- Needed: 400,000 a year, four to each small toy quadcopter.
- Keeps a motor down in its tubular pod and steadies its upper end. Fitted by hand in one push.
- Datum: motor axis at the pod's top rim; heights in mm, angles from the pod's main arm.
- Motor: can 8.5 across, its top at 6.6; a 1 mm shaft turns in a 2 mm bush at the centre.
- Pod: 10.8 across at the rim, 11 lower down. Three barbs at 60°, 180° and 300°, each 3.4 wide, reach radius 6.2; their flat undersides are at −4.1. Struts at 0°, 120° and 240° leave the pod with their tops at about −3.4 and rise outward.
- Propeller hub: 4.5 across, underside at 8.6. Leave at least 0.8 free below it for a nail that levers it off.
- Load: 0.27 N of thrust upward; in an upside-down drop from 1.5 m, the 5 g motor brings 0.07 J.

The thrust is tiny, so the drop and the snap decide the shape. Three U-shaped ears hang from a round cap and spring over the barbs. Polypropylene bends far enough for that without cracking.

Each ear is 5.8 mm wide and fits between the struts. Its opening is 4 mm wide for the 3.4 mm barb, and its bar catches about 0.5 mm under the barb's flat. The ears lean out by 3°, which clears the pod's wider belt.

The cap has 0.2 mm of play above the can and another 0.2 under the barbs, so that all three ears latch even when a motor stands slightly high. Three ribs in the 8.8 mm bore close to 8.4 mm and grip the can's top, so that this play doesn't become a rattle.

The roof is 0.8 mm thick and ends at 7.6, which leaves 1 mm under the hub. A 5.6 mm hole clears the shaft and bush. Each ear's opening can be reached from above between its legs, so the injection mould pulls straight.

CAD program (CadQuery, mm):

```python
"""Motor cap. Sits on the pod and keeps the motor in it; three U-shaped ears snap over the barbs.
Here z = 0 is the floor that the quadcopter stands on, so the pod's top rim, the brief's datum, is at z = 29.6; x runs along the main arm."""

import math
import cadquery as cq

WALL = 0.8
POD_TOP_Z = 29.6
POD_TOP_R = 5.4
MOTOR_SEAT_D = 8.4
RIB_W = 1.3
EAR_ANGLES = (60, 180, 300)
BARB_Z = 25.5
CAP_HOLE_D, CAP_BORE_D, CAP_GRIP_H = 5.6, 8.8, 2.5          # three crush ribs in the bore grip the can's top
CAP_PLAY = 0.2                                              # over the can and under the barbs, so that the ears always latch
EAR_Z, EAR_W, EAR_GAP, EAR_R, EAR_ROOT_Z = 24.2, 5.8, 4, 6.7, 31.6
EAR_INSIDE, EAR_LEAN = 5.48, 3
MOTOR_L = 20
MOTOR_Z = 16.2


def tan(degrees):
    return math.tan(math.radians(degrees))


def mirrored(half):
    """A whole outline from its half on the positive side of the first axis."""
    return [*half, *((-a, b) for a, b in reversed(half))]


def ear_inside(z):
    """How far the inner face of an ear stands from the motor's axis."""
    return EAR_INSIDE + (POD_TOP_Z - z) * tan(EAR_LEAN)


roof_z, bar_z, skirt, mouth = MOTOR_Z + MOTOR_L + CAP_PLAY, BARB_Z - CAP_PLAY, POD_TOP_R, CAP_BORE_D / 2 + 0.1

face = (
    cq.Workplane("YZ")
    .polyline(mirrored([(EAR_W / 2, EAR_Z), (EAR_W / 2, bar_z), (EAR_W / 2 - 0.1, EAR_ROOT_Z)])).close()
    .extrude(EAR_R + 1)
    .edges("<Z").edges("|X").fillet(0.7)
)
gap = (
    cq.Workplane("YZ")
    .polyline(mirrored([(EAR_GAP / 2, bar_z), (EAR_GAP / 2 + 0.1, EAR_ROOT_Z)])).close()
    .extrude(EAR_R + 1)
)
ear = (
    cq.Workplane("XZ")
    .polyline([(ear_inside(EAR_Z), EAR_Z), (EAR_R, EAR_Z), (EAR_R, bar_z), (EAR_R - 0.1, POD_TOP_Z - 2.3), (EAR_R - 0.55, POD_TOP_Z),
               (skirt - 1.2, EAR_ROOT_Z), (skirt - 1.3, POD_TOP_Z), (EAR_INSIDE, POD_TOP_Z)]).close()
    .extrude(EAR_W, both=True)
    .intersect(face)
    .cut(gap)
)

cap = (
    cq.Workplane("XZ")
    .polyline([(0, POD_TOP_Z), (skirt, POD_TOP_Z), (skirt - 0.15, roof_z + WALL), (0, roof_z + WALL)]).close()
    .revolve(360, (0, 0, 0), (0, 1, 0))
    .faces(">Z").edges().fillet(1)
)
for angle in EAR_ANGLES:
    cap = cap.union(ear.rotate((0, 0, 0), (0, 0, 1), angle))

bore = (
    cq.Workplane("XZ")
    .polyline([(0, POD_TOP_Z), (mouth + 0.2, POD_TOP_Z), (mouth, POD_TOP_Z + 0.3), (CAP_BORE_D / 2, roof_z), (CAP_HOLE_D / 2, roof_z),
               (CAP_HOLE_D / 2, roof_z + WALL), (0, roof_z + WALL)]).close()
    .revolve(360, (0, 0, 0), (0, 1, 0))
)
cap = cap.cut(bore)

rib = (
    cq.Workplane("XZ")
    .polyline([(MOTOR_SEAT_D / 2, roof_z), (MOTOR_SEAT_D / 2, roof_z - CAP_GRIP_H), (mouth, roof_z - CAP_GRIP_H - 1), (mouth, roof_z)]).close()
    .extrude(RIB_W / 2, both=True)
)
for angle in EAR_ANGLES:
    cap = cap.union(rib.rotate((0, 0, 0), (0, 0, 1), angle + 60))

result = cap
```
